- Links the magnet ring of a flooded underwater motor to its shaft and to the propeller.
- Datum: the ring's end face, on the axis; positive towards the motor.
- Magnet ring: 20.8 mm bore, 22.4 mm outside, to be bonded. Three tabs, 2.4 mm wide and 0.7 mm thick, stand 1 mm out of its end, every 120°.
- Shaft: 3 mm, to be held fast.
- Sleeve bearing: its 7.5 mm flange faces this part at 3.25 mm, takes the thrust towards the motor and must run wet. End play on that side is 0.25 mm.
- Propeller: three bosses on an 8 mm radius, midway between the tabs, meet this part at -1.5 mm; M2 screws reach to 2 mm.
- 14 N of thrust either way, 0.25 N m peak, 3,600 rpm, salt water.
- Yearly need: 24,000.

Torque should pass from ring to propeller without loading the shaft or relying on the glue. Three notches in the flange take the ring's tabs; at peak each carries 250/(3 x 10.75) = 8 N. Three M2 threads beside them hold the propeller.

The disc is 4.5 mm thick, from the propeller's plane to 3.0 mm, which leaves the 0.25 mm of end play before the bearing's flange. A 1.5 mm flange stops the ring, and a 20.72 mm seat lets it slip on with its coating whole while epoxy fills the gap.

The bore is 2.97 mm, 0.03 under the shaft, for a press fit. Ring seat and bore are cut in one chucking, so the magnets run true round the stator.

Three 4 mm holes on a 6.3 mm radius begin 0.55 mm outside the bearing's flange. They bring water to it and let air out.

The material is 6061, hard anodised against salt water and wear. A hard coat of 0.025 to 0.05 mm would close the bore by as much, so bore and threads are plugged while the disc is anodised. Barrier compound then fills these joints as the stainless shaft and screws go in, to keep salt water from the bare aluminium.

CAD program (build123d, mm):

```python
"""Rotor disc. Three notches take the tabs of the magnet ring; three holes flood and flush the thrust bush.

The ring's end face, the brief's datum, is at z = -41 here; +z is towards the motor.
"""

from build123d import *

MOTOR_PCD_R = 8
YOKE_BORE_R = 10.4
YOKE_R = 11.2
ROTOR_END = -42.5
YOKE_SEAT, YOKE_SEAT_R, YOKE_NOTCH_D = -41, YOKE_BORE_R - 0.04, 3  # the ring slips on with its coat whole, and epoxy fills the gap
ROTOR_DISC = [(10.7, ROTOR_END), (11, -42.2), (11, YOKE_SEAT), (YOKE_SEAT_R, YOKE_SEAT), (YOKE_SEAT_R, -38.4), (10.1, -38)]
SHAFT_SEAT_D = 2.97
FLUSH_HOLE_D = 4
FLUSH_HOLE_R = 6.3
UP = (Align.CENTER, Align.CENTER, Align.MIN)


def half_section(points):
    """The sketch that a round piece is revolved from."""
    with BuildSketch(Plane.XZ) as section:
        with BuildLine():
            for a, b in zip(points, [*points[1:], points[0]]):
                if len(b) == 3:
                    RadiusArc(a[:2], b[:2], -b[2])
                elif a[:2] != b:
                    Line(a[:2], b)
        make_face()
    return section.sketch


def to_axis(points):
    return half_section([(0, points[0][1]), *points, (0, points[-1][1])])


with BuildPart() as disc:
    revolve(to_axis(ROTOR_DISC), Axis.Z)
    with Locations((0, 0, ROTOR_DISC[-1][1])):
        Hole(SHAFT_SEAT_D / 2)
        with PolarLocations(MOTOR_PCD_R, 3):
            Hole(1)
        with PolarLocations(FLUSH_HOLE_R, 3, 60):
            Hole(FLUSH_HOLE_D / 2)
    with Locations((0, 0, ROTOR_END)), PolarLocations(YOKE_R, 3, 60):
        Cylinder(YOKE_NOTCH_D / 2, YOKE_SEAT - ROTOR_END, align=UP, mode=Mode.SUBTRACT)

result = disc.part
```
